- A welding machine presses its seam by weight alone. This part keeps two removable cast iron discs in place on top of the hood.
- Datum: the flat floor of the hood's well, on the part's axis. An aluminium boss, 20 mm across and 18 mm deep, lies under it as an anchor.
- Discs: 1.35 kg each, 18.5 mm thick, bore 25.5 mm. They lie on the floor, one on the other.
- Above them a steel cap of 27 mm diameter and 0.23 kg has its foot at 47 mm. The folded guide bar leans on it, and it comes off when discs are changed.
- Worst load: the machine lies on its side. The discs put 26 N at up to 28.5 mm and the cap 2.3 N at 74 mm, about 0.9 N m at the floor.
- Used on roofs in rain and dust; 1,000 a year.

The discs need a plain round to drop over, anchored firmly in soft aluminium. A 25 mm shank leaves 0.5 mm of play in their bores. At 47 mm long it stands 10 mm above the 37 mm stack, and a third disc would not fit.

Both ends carry an M10 thread 16 mm long. In the 20 mm boss that leaves 5 mm of aluminium all round, and the shank's shoulder, far wider than the thread, takes the tilting load on the floor. Even without that shoulder, 0.9 N m on the 7.9 mm thread relief gives 900 / 48 = 19 MPa.

A 6 mm cross hole, 12 mm above the floor, takes a tommy bar for tightening. The lower disc then covers it.

The shape is round throughout, so it is turned from bar. Stainless 303 cuts freely and needs no coating, which the discs would scrape off.

The part in FreeCAD (millimetres):

```python
"""Weight post."""

import math
import FreeCAD as App
import Part
from FreeCAD import Vector

PITCH = {2: 0.4, 3: 0.5, 4: 0.7, 5: 0.8, 6: 1, 8: 1.25, 10: 1.5, 12: 1.75}

POST_D = 25
POST_L = 47
POST_STUD = 16


def turned(points):
    """Revolves a half section of (radius, z) about z."""
    wire = Part.makePolygon([Vector(x, 0, z) for x, z in [*points, points[0]]])
    return Part.Face(wire).revolve(Vector(0, 0, 0), Vector(0, 0, 1), 360)


def stud(m, shoulder, tip, pitch=None):
    """Half section of a threaded end, from its shoulder to its tip, with relief and chamfer."""
    pitch = pitch or PITCH[m]
    root, step = m / 2 - 0.7 * pitch, math.copysign(pitch, tip - shoulder)
    return [(root, shoulder), (root, shoulder + 2 * step), (m / 2, shoulder + 2 * step), (m / 2, tip - 0.7 * step), (root, tip)]


r = POST_D / 2
# M10 at both ends
post = turned([(0, -POST_STUD), *stud(10, 0, -POST_STUD)[::-1], (r - 0.8, 0), (r, 0.8), (r, POST_L - 0.8), (r - 0.8, POST_L), *stud(10, POST_L, POST_L + POST_STUD), (0, POST_L + POST_STUD)])
post = post.cut(Part.makeCylinder(6 / 2, 30, Vector(-15, 0, 12), Vector(1, 0, 0)))  # for a tommy bar

result = post
Part.show(result)
```
